- Pulls a stack of springs together inside a can, to help a robot's shoulder carry its arm.
- Datum: the can's swivel axis, with the rod drawn fully in.
- Outer end at +370 mm: takes a rod end with an M30x2 male thread, 40 mm long.
- Inner end at −120 mm: sits in a spring plate and is held by an M20 × 50 screw through 17 mm of plate.
- It slides through a bush between +305 and +365 mm. The can's lid has room for a bush of up to 46 mm outside, bored to suit.
- Stroke about 180 mm outward, several times a minute, with little lubrication.
- Pull: 16 kN drawn in, 31 kN drawn out.
- 200 per year.

Hardened and ground shaft, 40 mm in diameter, is sawn to 490 mm. The bush needs a hard, smooth surface over the whole stroke, and this stock arrives with it.

The diameter lies between two neighbours. The M30x2 thread goes inside the rod, which leaves a 5 mm wall, and the bush keeps 3 mm of its own. In that wall the 31 kN pull gives 31,000 / 550 mm² = 56 MPa.

Only the skin is hard, so both ends can be tapped in the soft core. The outer thread is 50 mm deep for 40 mm of rod end, so its length can be adjusted. The inner M20 thread is 40 mm deep, and the screw reaches 33 mm into it. The screw carries 31,000 / 245 mm² = 127 MPa from the pull.

With no shoulders or grooves, the outside needs no machining between its ends. The saw leaves a sharp edge in the hard skin at both ends, and the outer one would score the bush as the rod is pushed through. So a 1 mm x 45° chamfer is ground on each end.

The part in CadQuery (millimetres):

```python
"""Balancer rod. z = 0 is its inner end, at -120 from the can's swivel axis when drawn in; z points outward."""

import cadquery as cq

ROD_D = 40
ROD_L = 490

rod = (
    cq.Workplane("XY")
    .circle(ROD_D / 2)
    .extrude(ROD_L)
    .faces("<Z or >Z")
    .edges()
    .chamfer(1)  # chamfered, so that it enters the bush without scoring it
    .faces("<Z")
    .workplane(origin=(0, 0, 0))
    .hole(20, 40)
    .faces(">Z")
    .workplane(origin=(0, 0, ROD_L))
    .hole(30, 50)
)

result = rod
```
